Please design the spacer between rod and piston in our small air cylinder. It also carries the magnet that a switch outside the bore detects, so it mustn't disturb the field. Both pistons get the same part, one of them without a magnet: 10,000 a year.

Take the rod's shoulder, 11.92 across, as zero. The piston's face is at 6.0, flat outside a diameter of 8.8. A 7.96 spigot runs through. The bore around everything is 25.

The ring magnet is 19 x 12 x 3 and lies against the piston. It is brittle, so a rubber washer, 18 x 12 x 1 and squeezed to 0.8, goes ahead of it. Air pushes the piston forward with up to 736 N, and none of that may pass through the magnet. At the end of the stroke a rubber ring, 20 across, bears on the front of your part with 491 N at 10 bar.

The hub carries the push and the flange traps the magnet. I turn both in one piece from 6061-T6, which is non-magnetic.

The hub is 6.0 long, so it fills the space from shoulder to piston and the magnet feels only the washer. It is 11.8 across, 0.1 a side inside the magnet. Its end, 11.2 across after the chamfer, meets the piston outside 8.8: 37.7 mm², or 20 MPa at 736 N.

The flange is 2.2 thick and leaves 3.8 behind it, exactly the magnet plus the squeezed washer. At 24.5 across it clears the bore by 0.25 and backs the whole rubber ring. Worked as a cantilever from the hub, it sees about 37 MPa at 491 N. The bore is 8.1, with a 0.4 chamfer to clear the corner at the rod's shoulder.

The part in CadQuery (millimetres):

```python
"""Magnet holder."""

import cadquery as cq

BORE = 25
MOUTH_CHAMFER = 0.4
EDGE_BREAK = 0.3
HOLDER_L, HOLDER_FLANGE = 6, 2.2
HOLDER_HUB_D, HOLDER_BORE = 11.8, 8.1
PISTON_D = BORE - 0.5

holder = (
    cq.Workplane("XY")
    .circle(PISTON_D / 2)
    .extrude(HOLDER_FLANGE)
    .edges("%CIRCLE")
    .chamfer(EDGE_BREAK)
    .faces(">Z")
    .workplane()
    .circle(HOLDER_HUB_D / 2)
    .extrude(HOLDER_L - HOLDER_FLANGE)
    .faces(">Z")
    .edges()
    .chamfer(EDGE_BREAK)
    .faces("<Z")
    .workplane()
    .cskHole(HOLDER_BORE, HOLDER_BORE + 2 * MOUTH_CHAMFER, 90)
)

result = holder
```
